Needed: the link between a gearmotor's shaft and a robot arm that overhangs it.

Datum: the arm's flat rear face, on the shaft's axis.

- Arm: a hub 48 mm across with four M4 threads on a 37 mm circle, the nearest 24° from the key.
- Shaft: 12 mm across, its tip 8 mm behind the datum. A 4 x 4 mm key with round ends stands 1.5 mm proud, from 10 to 30 mm behind the datum.
- A centring plug with a 12 mm nose fills the space between datum and shaft tip.
- Torque: 5 N·m rated, 6 peak, 12 for a moment, reversing often; no play may develop.
- The arm must come off without touching the motor's own screws.
- Room: a sensor's face lies 33 mm behind the datum; beyond 28 mm, stay within 14 mm radius.
- 30 a year.

The torque reverses, so a key alone would hammer loose. I add two M6 set screws, 17 mm behind the arm: one presses on the key, the other on the shaft at a right angle to it. Slackening both frees the arm.

The shape is a turned aluminium flange with a boss. The flange is 48 mm across, like the hub it meets, and 6 mm thick, with 4.5 mm holes for the M4 screws. The boss is 26 mm across, which leaves about 5 mm of metal over the keyway for the set screw's thread. At 32 mm long it covers the key and stops 1 mm short of the sensor.

The key's side is the tight spot. Its straight part is 16 mm, and the set screw's hole takes 4.5 mm of that. At 12 N·m the pressure is 2,000 N / (11.5 × 1.5 mm²) = 116 MPa, under half the alloy's yield.

Bore and flange face are turned in one chucking, so the arm runs square. The keyway goes right through, for a broach.

CAD program (CadQuery, mm):

```python
"""Collar."""

from math import cos, radians, sin
import cadquery as cq

LEAD = 0.5  # lead-in chamfers
CLEAR = {3: 3.4, 4: 4.5, 5: 5.5, 6: 6.6}
OUTPUT_D = 12
KEY_W = 4
KEY_IN_HUB = 1.8
ARM_T = 20
HUB_D = 48
FLANGE_T, FLANGE_PCD = 6, 37
COLLAR_D, COLLAR_L = 26, 32
GRUB_Z = -27
GRUB_ANGLES = (90, 180)
STEM_ANGLE = 159
FLANGE_ANGLE = STEM_ANGLE - 135


def polar(r, angle):
    return r * cos(radians(angle)), r * sin(radians(angle))


FLANGE_HOLES = [polar(FLANGE_PCD / 2, FLANGE_ANGLE + 90 * k) for k in range(4)]


def turned(*corners):
    """A half section of (radius, z) corners, revolved about z."""
    return cq.Workplane("XZ").polyline(corners).close().revolve(360, (0, 0, 0), (0, 1, 0))


bore, boss, flange = OUTPUT_D / 2, COLLAR_D / 2, HUB_D / 2
collar = (
    turned((bore, -LEAD), (bore + LEAD, 0), (flange - LEAD, 0), (flange, -LEAD), (flange, -FLANGE_T), (boss, -FLANGE_T),
           (boss, LEAD - COLLAR_L), (boss - LEAD, -COLLAR_L), (bore + LEAD, -COLLAR_L), (bore, LEAD - COLLAR_L))
    .copyWorkplane(cq.Workplane("XY"))
    .pushPoints(FLANGE_HOLES)
    .hole(CLEAR[4], FLANGE_T)
)

grub = cq.Workplane("YZ", origin=(0, 0, GRUB_Z + ARM_T / 2)).circle(6 / 2).extrude(flange)
for angle in GRUB_ANGLES:
    collar = collar.cut(grub.rotate((0, 0, 0), (0, 0, 1), angle))

# keyway, DIN 6885
key_depth = bore + KEY_IN_HUB
keyway = cq.Workplane("XY").center(0, key_depth / 2).rect(KEY_W, key_depth).extrude(COLLAR_L, both=True)

result = collar.cut(keyway)
```
